- Keeps 48 plastic reactors upright on a shaken block, so that a needle finds their open tops.
- Reactors: 10.5 mm across, 50 mm tall above the block, held at their foot only by a Luer tip. They stand 6 × 8, at 17 mm in x and 13 mm in y, about the holder's middle.
- Four posts on the block, 7 mm across and 24.5 mm high, at (±34, ±39), with M3 threads in their tops.
- Motion: level circles of 2 mm radius at up to 600 rpm.
- A suction head stands beside it, from x = 53.5 mm.
- Reactors are pushed in and pulled out by hand from above. DMF drips.
- One for each machine, 60 a year.

The load is tiny: at 600 rpm the acceleration is 62.8² × 0.002 = 7.9 m/s², less than gravity. What counts is play, since each reactor can lean on its Luer tip. Holes of 10.8 mm leave 0.15 mm all round, about halfway up the reactor, so an open top can stray only some 0.3 mm from where the holder puts it. But the holder can sit 0.2 mm off on its M3 screws, and the posts 0.2 mm off on theirs: (0.15 + 0.2 + 0.2) × 50 / 27.5 = 1.0 mm at the top, at worst. The needle still finds it, since at 2.5 mm across it has 3.3 mm all round in the reactor's 9.1 mm bore.

With 13 mm pitch these holes leave webs of 2.2 mm, and 1.6 mm at the left and right edges. In aluminium, 6 mm thick, such webs stay straight when reactors are pushed in.

The posts stand midway between four reactors, and their M3 clearance holes keep 3.6 mm of metal to the nearest bore. The outline of 99 × 110 mm ends 49.5 mm from the middle, 4 mm short of the suction head.

All holes are drilled from one side in one set-up, which keeps the pattern true to the block's. Then the outline is milled.

CAD program (CadQuery, mm):

```python
"""Reactor holder. x = 0 is the middle of the shaken block; the holder's own middle lies at x = -29.5."""

import cadquery as cq

SIDES = (-1, 1)
CLEAR = {2: 2.4, 3: 3.4, 4: 4.5, 5: 5.5}
ROWS = [(j - 3.5) * 13 for j in range(8)]
COLUMNS = [-72 + 17 * i for i in range(6)]
REACTORS = [(x, y) for x in COLUMNS for y in ROWS]
REACTOR_D = 10.5
HOLDER_W = 99
HOLDER_L = 110
HOLDER_T = 6
HOLDER_X = (COLUMNS[0] + COLUMNS[-1]) / 2
HOLDER_POSTS = [(HOLDER_X + s * 34, t * 39) for s in SIDES for t in SIDES]


holder = (
    cq.Workplane("XY")
    .box(HOLDER_W, HOLDER_L, HOLDER_T, centered=(True, True, False))
    .edges("|Z")
    .fillet(4)
    .translate((HOLDER_X, 0, 0))
)
holder = (
    holder.faces(">Z")
    .workplane(origin=(0, 0, HOLDER_T))
    .pushPoints(REACTORS)
    .hole(REACTOR_D + 0.3)
)
holder = (
    holder.faces(">Z")
    .workplane(origin=(0, 0, HOLDER_T))
    .pushPoints(HOLDER_POSTS)
    .hole(CLEAR[3])
)

result = holder
```
